A camera inside a vehicle looks up through the middle of its lifting table to read codes, lit by six red LEDs beside the lens. This window closes the opening, so that dust can't fall on the camera or on the ball races around it. It rests on a flat ledge in a plastic well, 42.5 mm below the table's top. The ledge runs from 70.1 to 78.1 mm radius about the camera's axis, with a 1.5 mm fillet at its outer corner. People wipe the window, and small goods drop on it. 15,000 a year.

A flat disc is all this needs, so I punch it from sheet rather than mould it; sheet is also optically flatter. Polycarbonate is the choice because falling goods would break glass and send splinters into the races. It scratches easily, though, so the sheet is hard-coated to stand wiping. An anti-reflective coat matters too, since the LEDs shine through the same window that the camera looks through, and their reflection would hide the code.

The diameter is 152 mm. That gives a bonding width of 5.9 mm on the ledge and leaves 2.1 mm to the well's wall, so the disc clears the fillet and lies flat. It has no holes: a continuous ring of adhesive seals better than screws. At 2 mm thick it is still easy to die-cut. Its resistance to a dropped carton has to be tested.

CAD program (FreeCAD, mm):

```python
"""Camera pane. Z = 0 is its underside, which lies on the ledge 42.5 mm below the table's top; Z points up along the camera's axis."""

import FreeCAD as App
import Part
from FreeCAD import Vector

PANE_D = 152
PANE_THICK = 2

pane = Part.makeCylinder(PANE_D / 2, PANE_THICK)

result = pane
Part.show(result)
```
